- Lets a bolt pull a hollow steel rail hard against the underside of a bench top without squashing the rail.
- Rail: 44.45 mm high outside, with a 1.5 mm wall. The bolt passes through upright.
- Datum: the rail's underside. The lower wall has a 10 mm hole, the upper wall a 7 mm one.
- Bolt: M6 with a 10.5 mm button head, put in from below.
- Clamping force: up to 6.7 kN if the bolt is fully tightened.
- Goes in by hand during assembly at home, after the rail has been painted.
- Garage air, sometimes damp.
- 20,000 a year, four to a bench.

A sleeve that goes in through the lower hole and stands on the inside of the upper wall carries the clamping force past the hollow. So it is a piece of steel tube, sawn to length, tumbled to take off the burrs and zinc-plated.

The outside is 9.5 mm, which slips through the 10 mm hole but can't pass the 7 mm one. A 1.2 mm wall leaves a 7.1 mm bore for the bolt and 31 mm² of steel, so 6.7 kN makes about 213 MPa, under the 235 MPa yield of mild steel.

From the rail's underside to the inside of the upper wall is 42.95 mm. I make the sleeve 43.45 mm, so it stands 0.5 mm proud. The bolt's head then lands on the sleeve and never presses on the lower wall.

The part in CadQuery (millimetres):

```python
"""Rail sleeve, upright as fitted; z = 0 is its lower end, 0.5 mm below the rail's underside."""

import cadquery as cq

RAIL_H = 44.45
RAIL_WALL = 1.5
SLEEVE_D = 9.525
SLEEVE_WALL = 1.2
SLEEVE_PROUD = 0.5
SLEEVE_L = RAIL_H - RAIL_WALL + SLEEVE_PROUD

bore = SLEEVE_D - 2 * SLEEVE_WALL
outside = SLEEVE_D
width = SLEEVE_L

result = cq.Workplane("XY").circle(outside / 2).circle(bore / 2).extrude(width)
```
